Four sprung screws press a heat sink on a server processor with 920 N. This part, under the circuit board, must close that force so that the board does not bow. Measured from the processor's centre, the screws run into M3 standoffs with 4.2 mm barrels, on a 64 x 92 mm rectangle, that stand on this part and pass up through the board. The socket above covers 62 x 82 mm. Between the board's underside and the steel floor there is 3 mm. Each server has two processors, which makes 6,000 parts a year.

The load pulls up at four corners and pushes down over the socket, so the part is a plate in bending. Along the 92 mm direction the moment at the middle is 460 x (46 - 20.5) = 11,700 N·mm. An 84 mm wide section, 2.5 mm thick, has 87.5 mm³, so the stress is 134 MPa. That suits S235 steel with a yield of 235 MPa. At 2 mm it would reach 209 MPa, too close. At 2.5 mm the plate's middle still clears the floor by 0.5 mm before it is loaded.

A flat plate would be strong enough but not stiff enough to keep the board from bowing. Its section has 84 x 2.5³ / 12 = 109 mm⁴. With the load spread over the socket's 82 mm, its middle would sink 0.45 mm below the standoffs, take the board with it and all but touch the floor. Thicker steel is no cure: even 3 mm, which fills the gap, would sink 0.26 mm. So the plate has a crown of 0.4 mm towards the board along the 92 mm direction, pressed in by a second stroke after blanking. The load then flattens it to within about 0.05 mm along that direction; across it, a like sum leaves the middle 0.1 mm low. Until the sink's screws are tightened, the ends of the crowned plate hang 0.4 x (53 / 46)² = 0.53 mm below its middle, so they touch the floor. That does no harm, as the load lifts them clear.

The outline is 84 x 106 mm, which leaves 7 mm or more from hole centres to the edge for the pressed-in standoffs. The corners have a 4 mm radius, which is kind to the die. A compound die blanks and pierces it in one stroke, so the four 4.2 mm holes stay true to each other and the plate comes out flat. The second stroke then presses in the crown, and the plate is tumbled and zinc plated.

The part in FreeCAD (millimetres):

```python
"""Backplate."""

import FreeCAD as App
import Part
from FreeCAD import Vector

CLINCH_D = 4.2
CPU_CLAMP = (64, 92)
BACKPLATE_T = 2.5
CROWN = 0.4  # rise of the middle over the standoffs' holes, towards the board (+z)

# The crowned sheet, drawn larger than the plate: twice as far out, its arc drops four times as low
x = -CPU_CLAMP[0]
bottom_left = Vector(x, -CPU_CLAMP[1], -4 * CROWN)
bottom_right = Vector(x, CPU_CLAMP[1], -4 * CROWN)
top_right = Vector(x, CPU_CLAMP[1], BACKPLATE_T - 4 * CROWN)
top_left = Vector(x, -CPU_CLAMP[1], BACKPLATE_T - 4 * CROWN)
profile = Part.Wire([
    Part.Arc(bottom_left, Vector(x, 0, 0), bottom_right).toShape(),
    Part.LineSegment(bottom_right, top_right).toShape(),
    Part.Arc(top_right, Vector(x, 0, BACKPLATE_T), top_left).toShape(),
    Part.LineSegment(top_left, bottom_left).toShape(),
])
crowned_sheet = Part.Face(profile).extrude(Vector(2 * CPU_CLAMP[0], 0, 0))

length = CPU_CLAMP[0] + 20
width = CPU_CLAMP[1] + 14
height = BACKPLATE_T + 2  # the crowned sheet trims it above and below
plate = Part.makeBox(length, width, height, Vector(-length / 2, -width / 2, -1))
plate = plate.makeFillet(4, [e for e in plate.Edges if e.BoundBox.ZLength > height / 2])

holes = [
    Part.makeCylinder(CLINCH_D / 2, height + 2, Vector(sx * CPU_CLAMP[0] / 2, sy * CPU_CLAMP[1] / 2, -2))
    for sx in (-1, 1)
    for sy in (-1, 1)
]

result = plate.cut(holes).common(crowned_sheet)
Part.show(result)
```
